This is the middle plate of a small reversible gear pump, the one that surrounds the two gears and seals 184 bar on either side at 3,200 rpm. Seen from the midpoint between the gears, their axes lie at ±6.8 mm; the steel gears have 15.2 mm tip diameter and are about 4.99 mm wide, 3 mm oil ports open in the plate below at ±13 mm square to the line of axes, and the stack is held by M5 screws at (±12.5, ±13.5) and 3 mm dowels at (17.5, 6) and (-17.5, -6). Leakage past the gears' faces must stay small from -20 to +60 °C, the pump stands in its oil tank with room for 48 mm along the line of axes and 39 mm across it, and 3,000 are built a year.

Leakage past a gear's face grows with the cube of the gap, so thickness is the size that matters. I grind each plate to the measured width of its own pair of gears plus 0.012 mm, nominally 5 mm, which leaves 0.006 mm at each face.

Ductile iron grinds flat and expands almost as the steel gears do. Aluminium would change that 0.012 mm by 5 × 0.000011 × 80 = 0.004 mm over the temperature range.

The plate is milled to 42 x 38 mm. The two gear bores are 15.26 mm, 0.03 mm clear of the tips all round, and are cut in one set-up with the dowel holes, because the dowels place them round the gears' axes.

A slot 4 mm wide runs from the mesh to both ports. It is the same on both sides, since the pump turns both ways, and it leaves 4 mm of sealing face to the plate's edge. The screws get 5.5 mm clearance holes, so only the dowels locate the plate.

CAD program (build123d, mm):

```python
"""Gear plate."""

from build123d import *

M5_CLEAR = 5.5
GALLERY_Y = 13
TIP_PLAY = 0.03  # round the teeth; the bushes are burnished to 8 H7 in their plates, which leaves the journals 0.023 at most
MODULE = 0.8
TEETH = 17
PUMP_W = 42
PUMP_H = 38
PUMP_CORNER = 5
GEAR_PLATE_T = 5
PUMP_SCREWS = [(x, y) for x in (12.5, -12.5) for y in (13.5, -13.5)]
DOWELS = [(17.5, 6), (-17.5, -6)]
DOWEL_D = 3
PORT_SLOT_W = 4
CENTRES, TIP_D = MODULE * TEETH, MODULE * (TEETH + 2)
GEARS = [(CENTRES / 2, 0), (-CENTRES / 2, 0)]
HIGH = (Align.CENTER, Align.CENTER, Align.MAX)
Z = Vector(0, 0, 1)


def facing(origin, way, across=None):
    """A place at origin whose z points that way."""
    return Location(Plane(origin, x_dir=across, z_dir=way))


def holes(places, way, *steps):
    """Stepped holes, (diameter, depth) a step, in a face that looks that way."""
    with Locations(*[facing(place, way) for place in places]):
        for d, depth in steps:
            Cylinder(d / 2, depth, align=HIGH, mode=Mode.SUBTRACT)


def pump_outline():
    with BuildSketch() as outline:
        RectangleRounded(PUMP_W, PUMP_H, PUMP_CORNER)
    return outline.sketch


def gear_room():
    """Both gear bores, and the slot that leads from the mesh to the two ports."""
    with BuildSketch() as room:
        with Locations(*GEARS):
            Circle(TIP_D / 2 + TIP_PLAY)
        SlotCenterToCenter(2 * GALLERY_Y, PORT_SLOT_W, rotation=90)
    return room.sketch


with BuildPart() as part:
    extrude(pump_outline(), GEAR_PLATE_T)
    extrude(gear_room(), GEAR_PLATE_T, mode=Mode.SUBTRACT)
    holes(PUMP_SCREWS, -Z, (M5_CLEAR, GEAR_PLATE_T))
    holes(DOWELS, -Z, (DOWEL_D, GEAR_PLATE_T))

result = part.part
```
